A fitter needs a way to set where a bevel gear sits along its shaft, because the lengths of shaft, housing and reducer add up differently in each robot arm.

1. The part lies between the shaft's shoulder, Ø52, and the end face of the gear's tail. The shaft there is Ø50; the tail is Ø55 outside with a Ø50 bore, and its edges are chamfered 0.5 outside and 0.3 inside. A key 3 wide, pressed into the shaft about 4 mm short of the shoulder, stands 1.2 proud; its keyway in the gear, 1.4 deep, runs out through the tail's end face.
2. A bearing's inner ring on the tail ends flush with that face and must not be touched.
3. The gap is 0.5 mm nominal and varies by 0.3 mm either way.
4. A nut clamps the stack with 5.8 kN.
5. It runs in grease and is changed by hand.
6. Two places in each arm, 20 a year.

A flat ring of chosen thickness does this with no machining at assembly. It is drawn at the nominal 0.5 mm, and the fitter picks from stock between 0.2 and 0.8.

The bore is Ø50.2, so it slips over the shaft by hand, but only with the key out: the key reaches 26.2 from the axis, the bore 25.1. The ring goes on first, then the key and the gear; to change it, the fitter draws the key too. The outside is Ø53.8, just inside the tail's chamfer at Ø54 and clear of the bearing ring on Ø55.

The load passes where shoulder and gear both bear, between Ø50.6 and Ø52. That is 113 mm², or 111 less the keyway, so 5.8 kN gives 52 MPa, which 304 strip carries easily. Stainless also won't rust if water gets into the grease.

Laser cutting from shim stock needs no tool, which suits 20 rings a year in mixed thicknesses.

The model, in CadQuery:

```python
"""Gear shim 50."""

import cadquery as cq

JOURNAL = 50
RING_LAND = 1.9
SHIM, SHIM_PLAY = 0.5, 0.1  # the fitter picks each shim, 0.2 to 0.8

bore = JOURNAL / 2

result = (
    cq.Workplane("XY")
    .circle(bore + RING_LAND)
    .circle(bore + SHIM_PLAY)
    .extrude(SHIM)
)
```
